- What it does: covers the joint between lid and body at one end of a chest, against dust.
- Datum: the joint line on the lid's end face, midway between front and back.
- The lid's end face is flat and upright, with level grain. The body's face is 2 mm further in, and the lid must lift off freely.
- Front corner: 268 mm forward. A half-round moulding 10 mm high and 7 mm deep, with a 5 mm nose radius, arrives there from the front, centred 1 mm above the joint, cut to an upright 45° plane.
- Rear: the lid's outside face is 268 mm back. Nothing may pass that face.
- Someone may lift the lid by this piece: 50 N over a hand's width of 80 mm.
- Bedroom air, humidity changing over the year.
- Two per chest: 240 a year.

A pine strip does this, run on the moulder in long lengths and cut on a mitre saw. It has a half-round section, 10 mm high and 7 mm deep with a 5 mm nose radius, so it meets the front moulding cleanly at the mitre. The rear end is square and flush with the lid.

Six millimetres of its height are glued to the lid and four hang below the joint. The flat back stays in the plane of the lid's face, which leaves the full 2 mm gap to the body.

A 50 N lift over 80 mm of glue line is 50 / (80 × 6) = 0.1 MPa in shear. Fingers bear up to 7 mm out from the glue, which also pulls at its lower edge with 50 × 7 / (80 × 6² / 6) = 0.7 MPa. Pine splits across the grain at 2 to 3 MPa, so glue is enough and no nail heads show. The grain of both runs the same way, and they move together.

The section is symmetrical top to bottom. Turned over, the same piece fits the opposite end.

The model, in CadQuery:

```python
"""Side lip, as it lies at the chest's right-hand end: -x is the front, -y outward.

The origin is on the lid's end face, 1 mm above the joint line.
"""

from math import cos, radians, tan
import cadquery as cq

FOOT_DEPTH = 470
RIM = 440
LEAN = 4
WALL = 20
COS, TAN = cos(radians(LEAN)), tan(radians(LEAN))


def inner(z):
    """Half the depth between front and back at a height."""
    return FOOT_DEPTH / 2 + z * TAN - WALL / COS


RAIL = 22
LIP_H, LIP_W, LIP_Z = 10, 7, RIM + 1
LIP_Y = inner(LIP_Z) + RAIL / COS


def bead(length):
    """Half-round moulding along x, its nose toward -y."""
    r = LIP_H / 2
    return (
        cq.Workplane("YZ")
        .moveTo(0, -r)
        .lineTo(r - LIP_W, -r)
        .threePointArc((-LIP_W, 0), (r - LIP_W, r))
        .lineTo(0, r)
        .close()
        .extrude(length / 2 + LIP_H, both=True)
    )


# Plan outline: mitred at the -x end, square at the +x end
plan = (
    cq.Workplane("XY")
    .polyline([
        (-LIP_Y - LIP_H, -LIP_H),
        (LIP_Y, -LIP_H),
        (LIP_Y, LIP_H),
        (-LIP_Y + LIP_H, LIP_H),
    ])
    .close()
    .extrude(LIP_H, both=True)
)

result = bead(2 * LIP_Y).intersect(plan)
```
